A camera drone lands on two horizontal aluminium tubes, 12 mm in diameter with open, sawn ends. Each end needs a foot that closes it, grips on tarmac and wet grass, and softens the touchdown. The tube's axis must stand 12 mm above flat ground on these feet.

The worst case is a landing on nose or tail, which puts 57 N on one foot, about 17 mm in from its outer end. The foot must stay on in flight and when it drags through grass, yet a user should be able to replace it without tools or adhesive. Expect sun, ozone and temperatures below freezing in storage. There are four on each aircraft, so 4,000 a year.

Grip, cushioning and a push-on fit all point to rubber, and EPDM stands sun, ozone and cold. At 4,000 a year it is moulded in one piece.

The outside is 24 mm in diameter, which puts the tube's axis 12 mm up and leaves 6 mm of rubber under the tube to give in a landing. The bore is 11.7 mm, so it stretches by 0.3 mm on the 12 mm tube and holds by friction over 28 mm of length. The 57 N lands about midway along the cap, where the tube still backs the rubber.

The closed end is 6 mm thick at its middle and about 3.5 mm at the tube's rim, so the sawn edge of the tube can't cut through soon. Outside, the end is a full round, and the mouth tapers to 17 mm, so grass slides past in both directions and doesn't peel the cap off. Three shallow grooves round the body, 7 mm apart, give extra edges for grip. They are about 0.7 mm deep, so the cap still springs out of its mould.

CAD program (CadQuery, mm):

```python
"""Skid cap. A rubber acorn with three grooves; z = 0 is its mouth."""

import math

import cadquery as cq

CAP_D = 24
CAP_L = 34
CAP_END = 6
RUBBER_BORE = 11.7

r = CAP_D / 2
cap = (
    cq.Workplane("XZ")
    .moveTo(r, CAP_L - r)
    .lineTo(r, 10)
    .tangentArcPoint((r - 3.5, 0), relative=False)
    .lineTo(RUBBER_BORE / 2, 0)
    .lineTo(RUBBER_BORE / 2, CAP_L - CAP_END)
    .lineTo(0, CAP_L - CAP_END)
    .lineTo(0, CAP_L)
    .threePointArc(
        (r * math.sqrt(0.5), CAP_L - r + r * math.sqrt(0.5)), (r, CAP_L - r)
    )
    .close()
    .revolve(360, (0, 0), (0, 1))
)

# grooves, 2.4 wide at the outside and narrowing inward at 65 degrees
outer = 2.4 / 2
inner = outer - 1.8 / math.tan(math.radians(65))
for z in (9, 16, 23):
    groove = (
        cq.Workplane("XZ")
        .polyline(
            [
                (r + 0.2 + 0.9, z - outer),
                (r + 0.2 + 0.9, z + outer),
                (r + 0.2 - 0.9, z + inner),
                (r + 0.2 - 0.9, z - inner),
            ]
        )
        .close()
        .revolve(360, (0, 0), (0, 1))
    )
    cap = cap.cut(groove)

result = cap
```
